Two small scanner motors stand out of a laser welding head and need protection from spatter, dust and knocks.

- The motor is 26 mm across up to 54 mm above the face that the cover seats on. A 12 mm tail ends at 60 mm.
- Round it, that face has an M32 x 1 thread, 7 mm deep.
- A 4 mm lead leaves the motor's end, bends, and goes out through a standard rubber grommet for a 6 mm hole in a 1.5 mm wall.
- Neighbouring parts leave a room 60 mm across about the motor's axis. At one of the two motors an inside corner, rounded to 7.2 mm, narrows it at the foot: on that side the face is flat only to 24.8 mm from the axis.
- The cover comes off for adjusting the scanner, without loose screws.
- 240 a year, two on each head.

A cover that screws on by its own thread needs no loose fasteners, and a round part with a thread belongs on a lathe. It is turned from 6061 bar and anodised.

The thread limits the bore. I take 27 mm, which passes the 26 mm motor and leaves 1.7 mm of wall at the thread's relief. The stub is 6 mm long, so it can't bottom in the 7 mm thread before the shoulder seats.

The can stands 82 mm high. Inside, that leaves about 20 mm above the motor's tail for the lead to bend. The end wall is 1.5 mm thick with a 6 mm hole, as the grommet asks.

The outside is 48 mm across, with a small chamfer at the end. The 60 mm room would take more, but the foot doesn't. At one motor a 52 mm outside, with its 26 mm radius, would run 1.2 mm on to the rounded corner, which stands 0.1 mm proud there, so the shoulder couldn't seat flat. At 48 mm it stays 0.8 mm clear of the corner.

The part in CadQuery (millimetres):

```python
"""Galvo can."""

import cadquery as cq

LEAD_IN = 0.5

CAN_D = 48  # clears the rounded corner at the foot, which starts 24.8 from the axis
CAN_H = 82
CAN_THREAD = 32
CAN_STUB = 6
CAN_GROMMET = (4, 6, 1.5, 1.5)  # bore, hole, wall, flange

CAN_OUTSIDE = [(CAN_D - 4, CAN_H), (CAN_D, CAN_H - 2), (CAN_D, 0)]


def stub(thread, length):
    """A fine thread below z = 0, with its relief and chamfer."""
    return [(thread - 1.6, 0), (thread - 1.6, -2), (thread, -2), (thread, 0.7 - length), (thread - 1.4, -length), (0, -length)]


profile = [(0, CAN_H), *CAN_OUTSIDE, *stub(CAN_THREAD, CAN_STUB)]  # (diameter, z)

can = (
    cq.Workplane("XZ")
    .polyline([(d / 2, z) for d, z in profile])
    .close()
    .revolve(360, (0, 0, 0), (0, 1, 0))
    .faces("<Z")
    .workplane()
    .hole(27, CAN_STUB + CAN_H - CAN_GROMMET[2])
    .faces(">Z")
    .workplane()
    .hole(CAN_GROMMET[1])
    .faces("<Z")
    .edges(cq.selectors.RadiusNthSelector(0))
    .chamfer(LEAD_IN)
)

result = can
```
